Please design the upright post in the middle of a refrigerator's front frame. Doors with magnetic gaskets close on it from both sides, and insulation fills the space behind.

Datum: centre of its front face, x right, z up.
- Header and sill end at z = ±726 mm; a cross rail butts against the right side at z = 0.
- The gaskets' magnet pockets, 11 mm wide, land along x = ±63.
- Plastic edge strips lap 3 mm over the face at its sides and hook behind the side edges, 15 mm back.
- Lock strikes need M5 screws at x = -37, z = -145 and -121; and at x = 37, z = 597, 621, -541 and -517.
- Door switches with 16 mm bodies sit at (-37, 680), (37, 680) and (37, -112).
- Heater leads in 6 mm grommets leave sideways, 8.5 mm behind the face: left at z = 0, right at z = ±392.

A locked door may be pulled with 200 N. The face is washed daily in a humid kitchen. We build 1,200 a year.

The gaskets need a magnetic surface and the kitchen a rustproof one, so the post is ferritic stainless 430, 0.8 mm thick. Grade 304 would not hold the magnets.

It is a shallow tray, laser cut and folded. The face is 160 mm wide. The magnet pockets reach 68.6 mm from the middle, which leaves 11.4 mm on each side: 3 mm for the edge strip's lap, the rest for a door that hangs slightly off.

All four edges turn back 15 mm. The side flanges give the edge strips something to hook behind, and the end flanges are welded to header and sill. The side flanges stop 2 mm short of each end, so the corners fold without colliding.

The face has six 5.3 mm holes for the strikes' M5 screws and three of 16 mm for the switches. The screws pass freely through these holes, a thread cut in the 0.8 mm sheet itself would be a single turn, and the insulation later shuts off the post's back. So a stainless M5 weld nut is welded behind each of the six holes before the post is built in, its 30 x 12 mm base lying across the post, as the holes of a pair are only 24 mm apart. Tape over the back of each nut keeps the insulation out of its thread. The 6 mm lead holes sit in the side flanges, with 3.5 mm of metal left to the free edge. Every hole is cut flat, before folding.

The part in FreeCAD (millimetres):

```python
"""Mullion."""

import FreeCAD as App
import Part
from FreeCAD import Vector

HEIGHT = 1584
SEAM = 15  # flanges
SKIN = 0.8
FRAME = 66  # face of jambs, header and sill
MULLION, RAIL = 160, 116
HALF_H = HEIGHT / 2
HEAD_Z = HALF_H - FRAME
TALL_OPEN, HALF_OPEN = 2 * HEAD_Z, HEAD_Z - RAIL / 2
TALL_H = 1540
GAP = 44
SHORT_H = (TALL_H - GAP) / 2
LOCK_X = 15
LOCK_Z = 173
PLUG_D = 6
SWITCH_IN = 90
CLEAR = 5.3  # for M5 screws, which go into weld nuts behind the face

SIDES, HEIGHTS, LOCK_ENDS = (-1, 1, 1), (TALL_H, SHORT_H, SHORT_H), (1, 1, -1)
MIDDLES = (0, (SHORT_H + GAP) / 2, -(SHORT_H + GAP) / 2)
LOCKS = [(s * (GAP / 2 + LOCK_X), z + s * end * LOCK_Z) for s, z, end in zip(SIDES, MIDDLES, LOCK_ENDS)]
STRIKES = [(x, z + up) for x, z in LOCKS for up in (28, 52)]  # above the locks, so that a locked door can't be lifted free
SWITCHES = [(s * (GAP / 2 + LOCK_X), z + h / 2 - SWITCH_IN) for s, z, h in zip(SIDES, MIDDLES, HEIGHTS)]
OPENINGS = [k * (HEAD_Z - h / 2) for k, h in zip((0, 1, -1), (TALL_OPEN, HALF_OPEN, HALF_OPEN))]
HEATER_LEADS = list(zip(SIDES, OPENINGS))


def rounded(w, length, radius):
    """A block centred along x and z, with its two long front edges rounded."""
    block = Part.makeBox(w, SEAM, length, Vector(-w / 2, 0, -length / 2))
    edges = [e for e in block.Edges if e.CenterOfMass.y < 0.01 and abs(e.CenterOfMass.x) > 0.01]
    return block.makeFillet(radius, edges)


def folded(w, length):
    """A bent sheet with two flanges to the rear, centred along z; its inside radius is one thickness."""
    outside = rounded(w, length, 2 * SKIN)
    inside = rounded(w - 2 * SKIN, length, SKIN).translated(Vector(0, SKIN, 0))
    return outside.cut(inside)


def tray(w, h):
    """A sheet with four flanges and relieved corners."""
    upright = folded(w, h - 5 * SKIN)
    across = folded(h, w - 5 * SKIN).rotated(Vector(0, 0, 0), Vector(0, 1, 0), 90)
    return upright.fuse(across).removeSplitter()


def holes(places, d, depth=8):
    """Cutters for holes in the front face."""
    return [Part.makeCylinder(d / 2, depth, Vector(x, 0, z), Vector(0, 1, 0)) for x, z in places]


def make_mullion():
    mullion = tray(MULLION, TALL_OPEN)
    mullion = mullion.cut(holes(STRIKES, CLEAR) + holes(SWITCHES, 16))
    for s, z in HEATER_LEADS:
        lead = Part.makeCylinder(PLUG_D / 2, 8, Vector(s * MULLION / 2, 8.5, z), Vector(-s, 0, 0))
        mullion = mullion.cut(lead)
    return mullion


result = make_mullion()
Part.show(result)
```
